This hand-operated cover carries three NH3 fuses into and out of fixed jaws; 20,000 a year. Datum: fuse centre on the mounting plate, y up, z forward; depth limit z = 160. It turns on two fixed pins at y = -104, z = 73.5, 10 mm round with flats 6 mm apart at 45°, in pockets from x = ±117.4 to ±123. At 70° it must hang locked on a stop beside each pin; slightly raised, it lifts off. Fuses lie at x = 0 and ±82.5. Their T-shaped lugs stand 62 mm apart inside, with 6 mm necks and heads up to 25 mm wide, from z = 116 to 126. Clear panes 42 x 2 mm slide 10 mm down in front, each holding a fuse catch. Pole walls at x = ±41.25 stop it at z = 91.5. Seal posts stand at (±102, 76). Fixed guards lie at z = 93.5 above y = 42 and below y = -41, out to x = ±117.4, and above y = 50 out to the side walls; arc chutes on the upper one, 33 mm wide on each pole, reach y = 103.5 and z = 116.5, and posts on the lower one reach z = 113.5. The side walls, inside at x = ±123, have vents of 13 x 2.6 mm at y = 42.5, z = 78.7, into which the cover's catches click. The jaws resist with 34 N m, and 200 N is allowed at the hand. Loads at the grip: 400 N closing, 200 N hanging open.

The hand needs a lever of at least 34 / 200 = 0.17 m. I put the handle at the top, 252 mm from the pins, which brings the pull to about 136 N. It is a ribbed bar of 16.5 mm, cored to keep its walls even, with a scoop behind it for the fingers.

Cover, handle and hinge forks are one moulding in V0 glass-filled PA6, mostly 2.5 mm thick. Each fork has a 10.4 mm bore and a 7.2 mm throat, so it passes the pin only near its flats. A nose hooks behind the stop at 70°. The fork's back is rounded at 20 mm and the nose's root at 8 mm, because both are in tension when the cover hangs.

Each fuse hangs in Y-shaped slots. The head enters through a 26 mm opening and slides 12.5 mm down to a 6.6 mm neck slot. The seats are formed through the window openings, so they need no slides. Thin tongues on the pole walls meet the fixed walls when it closes.

The model, in build123d:

```python
"""Cover."""

from build123d import *

DRAFT = 0.6
PLAY = 0.2
SIDE_PLAY = 0.3
PITCH = 82.5
POLES = (-PITCH, 0, PITCH)
DIVIDE = PITCH / 2
MIDDLE = 135
HALF, END, RIM = 125, 128.5, 91.5
FLOOR_T = 2.5
RIB_T = 2
PLINTH = 20
FLOOR = PLINTH + FLOOR_T
VENT_W = 2.6
VENT_L = 13
VENT_COLUMNS = [39.5 + 5.6 * i for i in range(8)]
VENT_ROWS = (-42.5, -26.5, -8.5, 8.5, 26.5, 42.5)
KEY_Y = 104
PIVOT_Y = -104
PIVOT_Z = 73.5
OPEN = 70
LIFT = 45
PIN_D = 10
FORK_X, FORK_END, TAIL_W, PRONG_W, PRONG_FACE = 118, -46, 25.5, 15, 11
NOSE = [(-15, -TAIL_W), (-18, -28), (-22, -19), (-22, -10)]  # the open fork, from the pivot along and across its way out
FORK_R, RELIEF_R = 20, 8  # in the fork's back and at the root of its nose, which are in tension when the cover lands on its stops
MOUTH = [(0, 3.2), (-4, 3.2), (-23, 11), (-23, -15.5), (-3, -3.7), (0, -3.7)]
STOP_Y = PIVOT_Y + 6.5
STOP_T = 18
STOP_Z = 56.8
BLADE_Z = 56
LUG_GAP = 62
LUG_T = 3
NECK_W = 6
NECK_H = 4
NECK_Z = BLADE_Z + 60
LUG_IN, LUG_OUT = LUG_GAP / 2, LUG_GAP / 2 + LUG_T
LUG_SCATTER, HEAD_MOST = 3, 25  # the cover takes lugs 65.5 to 70.5 over all, with heads 18 to 25 wide
GUARD_T = 2
GUARD_TOP = RIM + GUARD_T
SEAL_X = 102
SEAL_Y = 76
SLOT_END = 82
COVER_HALF, COVER_T, CHEEK_IN = 123.5, 2.5, 120.5
BACK, FRONT, FOOT, CHIN, KINK = 95.5, 133.5, -92.5, -86.5, 60
BROW = 126  # the scoop's lip ends below the bar, so that the mould can open
BAR_Y, BAR_Z, BAR_D, BAR_BORE, BAR_BORE_DEEP = 140, 136, 16.5, 6.5, 35
BAR_RIBS, BAR_RIB_PITCH, BAR_RIB_T = 40, 5.9, 3.2
CHIN_ARC = [(FOOT + 0.3, 115), (-90.5, 124), (CHIN, FRONT)]
FACE_ARC = [(KINK, FRONT), (94, 140), (132.5, 143)]
SADDLE_ARC = [(BAR_Y + 1.5, BAR_Z - 8), (130, 112.5), (BROW, BACK)]
SCOOP_HALF, SCOOP_Y = 86, 95
SCOOP_ARC = [(SCOOP_Y, 141), (108, 118), (113, BACK + COVER_T)]
PAST_Y, PAST_Z = BAR_Y + BAR_D, BAR_Z + BAR_D  # clear of the cover
CHEEK_COLUMNS = [98.3 + 5 * i for i in range(7)]
CHEEK_VENT_ENDS = (-89.5, -89.5, -89.5, -89.5, -88.5, -87.5, -85.5)
CHEEK_FLUTE_Y, CHEEK_FLUTE_DEEP, CHEEK_VENT_Y = 51, 1.2, -59.5
ROSES, ROSE_D, ROSE_EYE, SPOKE_T = [(87, 106.5), (-51.5, 106.5)], 13.5, 7.5, 1.2
KEYHOLE_D, PADLOCK_X, PADLOCK_L, PADLOCK_LEAN = 9, -29, 19, 12.5
SKIRT_X, SKIRT_Y, SKIRT_Z, INNER_BACK = 122.4, 48, 70, BACK + 6
DETENT_Y, DETENT_Z, DETENT_H = VENT_ROWS[-1], VENT_COLUMNS[-1], 0.9
VIEW_HALF, VIEW_LOW, VIEW_HIGH, GUIDE_T = 18, -82, 48, 2.3
SEAT_T, SEAT_SLOT, FUSE_SLIDE = 2.5, 7, 12.5
SEAT_TOP = NECK_Z + NECK_H - PLAY
SEAT_Z = SEAT_TOP - SEAT_T
PANE_HALF = 21
PANE_T = 2
PANE_HIGH = 57
TAB_Y = 62
TAB_R = 7
PANE_Z = FRONT - PANE_T
PROBE_D, PROBE_LOW, PROBE_HIGH = 4.5, -47.5, 66  # for 4 mm test probes
PROBE_SLIDE, SLIDE = 6, 10  # the pane clicks in with the probe holes open; pushed on to its stop, it frees the fuse
CLIP_L = 8
CLIP_ROWS = (6, -63)
BARB = 0.8
FINGER_Y = -28
PIP_D = 2.4
LEDGE_Y = 17.5


def span(x0, x1, y0, y1, mode=Mode.ADD):
    """A rectangle by its edges."""
    with Locations(((x0 + x1) / 2, (y0 + y1) / 2)):
        Rectangle(abs(x1 - x0), abs(y1 - y0), mode=mode)


def drafted(x0, x1, y0, y1, root, tip, mode=Mode.ADD):
    """A rib or pocket that has these edges at the height root and narrows by the draft toward tip."""
    solid = Solid.extrude_taper(Face.make_rect(abs(x1 - x0), abs(y1 - y0)), (0, 0, abs(tip - root)), DRAFT)
    add(solid.moved(Location(((x0 + x1) / 2, (y0 + y1) / 2, root), (0 if tip > root else 180, 0, 0))), mode=mode)


def each_pole(y=0):
    return Locations([(x, y) for x in POLES])


def into_right_side(cuts, half):
    """Stands cuts that were drawn in side view on the right side face, pointing inward."""
    return cuts.moved(Plane.YZ.offset(-half).location).mirror(Plane.YZ)


def spoked(r0, r1, turn):
    """Three sectors of a ring between three spokes."""
    Circle(r1)
    Circle(r0, mode=Mode.SUBTRACT)
    with PolarLocations(r1 / 2 + 0.5, 3, turn):
        Rectangle(r1, SPOKE_T, mode=Mode.SUBTRACT)


def cheek_openings():
    """Flutes, vents, spoked bosses and the handle's bore in the cover's right cheek."""
    with BuildPart() as cuts:
        with BuildSketch(), Locations([((CHEEK_FLUTE_Y + CHEEK_VENT_Y - 5) / 2, z) for z in CHEEK_COLUMNS]):
            SlotOverall(CHEEK_FLUTE_Y - CHEEK_VENT_Y + 5, VENT_W - PLAY)
        extrude(amount=CHEEK_FLUTE_DEEP, taper=30)
        with Locations(ROSES):
            Cylinder(ROSE_D / 2, 5, mode=Mode.SUBTRACT)
        with BuildSketch():
            with Locations(ROSES):
                Circle(ROSE_D / 2 + 1)
                Circle(ROSE_D / 2, mode=Mode.SUBTRACT)
                Circle(ROSE_EYE / 2 + 1)
            with Locations((BAR_Y, BAR_Z)):
                spoked(BAR_BORE / 2 + 1.2, BAR_D / 2 - 1.5, 90)
        extrude(amount=CHEEK_FLUTE_DEEP)
        with BuildSketch(), Locations(ROSES):
            spoked(1.8, ROSE_EYE / 2, 60)
        extrude(amount=COVER_HALF - FORK_X + 0.5)
        with BuildSketch():
            for z, y in zip(CHEEK_COLUMNS, CHEEK_VENT_ENDS):
                with Locations(((CHEEK_VENT_Y + y) / 2, z)):
                    SlotOverall(CHEEK_VENT_Y - y, VENT_W)
        extrude(amount=COVER_HALF - FORK_X + 0.5, taper=1)
        with BuildSketch(), Locations((BAR_Y, BAR_Z)):
            Circle(BAR_BORE / 2)
        extrude(amount=BAR_BORE_DEEP, taper=DRAFT)
    return into_right_side(cuts.part, COVER_HALF)


def scoop(wall):
    """The finger room behind the handle, with so much wall round it."""
    with BuildPart() as part:
        with BuildSketch(Plane.YZ):
            with BuildLine():
                arc = ThreePointArc([(y - 0.8 * wall, z - wall) for y, z in SCOOP_ARC])
                Polyline(arc @ 1, (PAST_Y, BACK + COVER_T - wall), (PAST_Y, PAST_Z), (SCOOP_Y - COVER_T, PAST_Z), arc @ 0)
            make_face()
        extrude(amount=HALF, both=True)
        drafted(-SCOOP_HALF - wall, SCOOP_HALF + wall, 0, PAST_Y, PAST_Z, RIM, Mode.INTERSECT)
    return part.part


def cover_room():
    """The hollow of the cover, without its ribs; the cheeks are thicker at the hinge."""
    with BuildPart() as room:
        drafted(-CHEEK_IN, CHEEK_IN, FORK_END, PAST_Y, BACK, PAST_Z)
        drafted(-FORK_X, FORK_X, -END, 0, BACK, PAST_Z)
        with BuildSketch(Plane.YZ):
            with BuildLine():
                chin = ThreePointArc(*[(y + COVER_T, z - 1) for y, z in CHIN_ARC[:2]], (CHIN + 1, FRONT - COVER_T))
                face = ThreePointArc([(min(y, BAR_Y - 10), z - COVER_T) for y, z in FACE_ARC])
                Line(chin @ 1, face @ 0)
                Polyline(face @ 1, (BAR_Y - 4, BAR_Z - 2), (BAR_Y + 10, BAR_Z - 2), (BAR_Y + 10, BACK), (FOOT - 1, BACK),
                         (FOOT - 1, INNER_BACK), (FOOT + COVER_T, INNER_BACK), chin @ 0)
            make_face()
        extrude(amount=HALF, both=True, mode=Mode.INTERSECT)
    return room.part


def handle():
    """The right half of the ribbed bar, along x: a channel between the arms, a tube over each arm."""
    with BuildPart() as bar:
        with BuildSketch(Plane.YZ):
            Circle(BAR_D / 2 - 1)
            Polygon((3.7, 0), (3.4, -9), (9, -9), (9, 9), (3.4, 9), mode=Mode.SUBTRACT)
            Polygon((-3.4, -9), (0.5, -9), (0.2, 4), (-3.1, 4), mode=Mode.SUBTRACT)
        extrude(amount=SCOOP_HALF)
        with BuildSketch(Plane.XY):
            with Locations([((i + 0.5) * BAR_RIB_PITCH, 0) for i in range(BAR_RIBS // 2)]):
                Trapezoid(BAR_RIB_T, BAR_D / 2, 88, align=(Align.CENTER, Align.MIN))
            span(SCOOP_HALF, COVER_HALF, 0, BAR_BORE / 2 + 2.3)
            span(COVER_HALF - 3, COVER_HALF, 0, BAR_D / 2)
        revolve(axis=Axis.X)
    return bar.part


def skirt():
    """Vented skirt inside the base's wall; its slit-off tongue clicks into a vent and keeps the empty cover shut."""
    with BuildPart() as part:
        drafted(CHEEK_IN, SKIRT_X, FORK_END - 1, DETENT_Y - 7, BACK, SKIRT_Z)
        drafted(CHEEK_IN, SKIRT_X, DETENT_Y - 5, SKIRT_Y, BACK, SKIRT_Z + 5)
        with BuildSketch(Plane.YZ.offset(CHEEK_IN)), Locations([(y, z) for y in VENT_ROWS[1:-1] for z in VENT_COLUMNS[-2:]]):
            SlotOverall(VENT_L, VENT_W)
        extrude(amount=SKIRT_X - CHEEK_IN, mode=Mode.SUBTRACT)
        with BuildSketch(Plane.XZ.offset(-DETENT_Y)), Locations((SKIRT_X, DETENT_Z)):
            Polygon((-0.4, -2), (DETENT_H, -0.4), (DETENT_H, 0.6), (-0.4, 2))
        extrude(amount=3, both=True)
    return part.part


def hinge_fork():
    """The hinge lug, which runs on into the skirt: a round prong, a flared mouth, and a tail whose nose hooks behind the base's stop."""
    root, foot, back = FORK_END - PIVOT_Y, FOOT - PIVOT_Y, BACK - PIVOT_Z
    turned = Rot(0, 0, LIFT - OPEN)
    heel = (turned * Pos(PRONG_FACE, PRONG_W)).position
    relief = Vector(NOSE[0]) + (Vector(NOSE[1]) - NOSE[0]).normalized().rotate(Axis.Z, 90) * RELIEF_R
    with BuildPart() as fork:
        with BuildSketch(Plane.YZ.offset(FORK_X)), Locations((PIVOT_Y, PIVOT_Z)):
            with Locations(turned):
                Circle(TAIL_W)
                span(0, TAIL_W, -TAIL_W, PRONG_W, Mode.INTERSECT)
                Polygon((0, 0), (0, -TAIL_W), *NOSE)
                Circle(PRONG_W)
            Polygon((0, 2 - TAIL_W), (root, SKIRT_Z - PIVOT_Z), (root, back), (foot, back), (heel.X, heel.Y))
            with Locations(turned):
                Circle(PIN_D / 2 + PLAY, mode=Mode.SUBTRACT)
                Polygon(MOUTH, mode=Mode.SUBTRACT)
                with Locations(relief):
                    Circle(RELIEF_R, mode=Mode.SUBTRACT)
        extrude(amount=SKIRT_X - FORK_X)
        fillet(fork.edges().filter_by(Axis.X).sort_by_distance((FORK_X, PIVOT_Y + heel.X, PIVOT_Z + heel.Y))[0], 1)
        fillet(fork.edges().filter_by(Axis.X).sort_by_distance((FORK_X, STOP_Y + STOP_T, STOP_Z))[0], FORK_R)
        drafted(FORK_X, SKIRT_X, -MIDDLE, 0, BACK, FLOOR, Mode.INTERSECT)
    return fork.part


def pane_outline(grow):
    span(-PANE_HALF - grow, PANE_HALF + grow, CHIN - 5 * grow, PANE_HIGH + grow)
    with Locations((0, PANE_HIGH)):
        SlotCenterToCenter(2 * (TAB_Y - PANE_HIGH), 2 * (TAB_R + grow), rotation=90)


with BuildPart() as room:
    add(cover_room())
    add(scoop(COVER_T), mode=Mode.SUBTRACT)
    # Pole wall, and a wall across the arm that keeps arc gas from the hand
    drafted(DIVIDE - COVER_T / 2, DIVIDE + COVER_T / 2, -END, END, FRONT + 8, INNER_BACK, Mode.SUBTRACT)
    drafted(SCOOP_HALF, HALF, BROW - 8, BROW - 8 + COVER_T, FRONT + 8, BACK, Mode.SUBTRACT)
    # Window channels, and a pad behind each pane's recess
    with each_pole():
        drafted(-VIEW_HALF - GUIDE_T, VIEW_HALF + GUIDE_T, VIEW_LOW - 1.8, VIEW_HIGH + GUIDE_T, FRONT, SEAT_Z, Mode.SUBTRACT)
        drafted(-PANE_HALF - RIB_T, PANE_HALF + RIB_T, -END, PANE_HIGH + RIB_T, FRONT, PANE_Z - RIB_T, Mode.SUBTRACT)
    with BuildSketch(Plane.XY.offset(PANE_Z - RIB_T)), each_pole(TAB_Y):
        Circle(TAB_R + GUIDE_T)
    extrude(amount=8, taper=-1, mode=Mode.SUBTRACT)
with BuildPart() as cover:
    # Right half, from its side profile
    with BuildSketch(Plane.YZ):
        with BuildLine():
            chin, face, saddle = ThreePointArc(CHIN_ARC), ThreePointArc(FACE_ARC), ThreePointArc(SADDLE_ARC)
            Line(chin @ 1, face @ 0)
            Polyline(face @ 1, (BAR_Y - 1.5, BAR_Z), (BAR_Y + 2, BAR_Z), saddle @ 0)
            Polyline(saddle @ 1, (FOOT, BACK), chin @ 0)
        make_face()
    extrude(amount=COVER_HALF)
    cheek = cover.edges().group_by(Axis.X)[-1]
    fillet(cheek.filter_by_position(Axis.Z, BACK + 1, PAST_Z).filter_by_position(Axis.Y, FOOT, BROW), 1)
    add(room.part, mode=Mode.SUBTRACT)
    add(scoop(0), mode=Mode.SUBTRACT)
    add([Pos(0, BAR_Y, BAR_Z) * handle(), skirt(), hinge_fork()])
    # Tongues of the pole wall, which stop the closed cover on the base and back it at the handle
    with Locations((DIVIDE, 0)):
        drafted(-0.8, 0.8, -LUG_OUT - 2.5, LUG_OUT + 2.5, INNER_BACK, RIM)
        drafted(-0.8, 0.8, SLOT_END, KEY_Y, INNER_BACK, GUARD_TOP + PLAY)
    add(cheek_openings(), mode=Mode.SUBTRACT)
    # Keyhole for the seal post
    with BuildSketch(Plane.XY.offset(PANE_Z)), Locations((SEAL_X, SEAL_Y + 0.5)):
        Circle(KEYHOLE_D / 2)
        span(-1, 1, -KEYHOLE_D, 0)
    extrude(amount=PAST_Z - PANE_Z, mode=Mode.SUBTRACT)
    mirror(about=Plane.YZ)
    with BuildSketch(Plane(Location((PADLOCK_X, KINK, FRONT), (PADLOCK_LEAN, 0, 0)))):
        span(-0.6, 0.6, 1, PADLOCK_L)
    extrude(amount=0.8, both=True, mode=Mode.SUBTRACT)
    # Pane recesses and window pockets, whose floors are the fuse seats
    with BuildSketch(Plane.XY.offset(PANE_Z)), each_pole():
        pane_outline(SIDE_PLAY)
    extrude(amount=PAST_Z - PANE_Z, mode=Mode.SUBTRACT)
    with each_pole():
        drafted(-VIEW_HALF, VIEW_HALF, VIEW_LOW, VIEW_HIGH, PANE_Z, SEAT_TOP, Mode.SUBTRACT)
        with Locations((0, PROBE_HIGH, PANE_Z)):
            Hole(PROBE_D / 2, COVER_T)
    # Y slots for NH3 grip lugs, of which only the upper seats; the widest openings are the runs of the window's hooks
    neck, mouth, edge, ledge = NECK_W / 2 + SIDE_PLAY, HEAD_MOST / 2 + 0.5, VIEW_HALF - 0.5, LEDGE_Y - PLAY - RIB_T
    with BuildSketch(Plane.XY.offset(SEAT_Z)), each_pole():
        for seat, top in (-LUG_OUT - LUG_SCATTER, 0), (LUG_IN, VIEW_HIGH - SIDE_PLAY):
            right = [(neck, seat), (neck, seat + SEAT_SLOT), (mouth, seat + FUSE_SLIDE - SIDE_PLAY), (mouth, top)]
            Polygon(*right, *[(-x, y) for x, y in reversed(right)])
        span(-edge, edge, FUSE_SLIDE + 1.5 - LUG_OUT, ledge)
        span(-edge, edge, VIEW_LOW + 0.5, PROBE_LOW - PROBE_SLIDE + PROBE_D / 2)
        for y in CLIP_ROWS:
            span(-PANE_HALF, PANE_HALF, y - SLIDE - CLIP_L / 2, y + CLIP_L / 2)
    extrude(amount=SEAT_T, mode=Mode.SUBTRACT)
    # A rib that holds each fuse catch behind its pane, and two pips for the window's fingers
    with BuildSketch(Plane.XY.offset(SEAT_TOP)), each_pole():
        span(-VIEW_HALF, VIEW_HALF, ledge, ledge + RIB_T)
        with Locations((0, FINGER_Y - PROBE_SLIDE / 2)), GridLocations(2 * (VIEW_HALF - BARB) + PIP_D, 0, 2, 1):
            Circle(PIP_D / 2)
    extrude(amount=SEAT_T)

result = cover.part
```
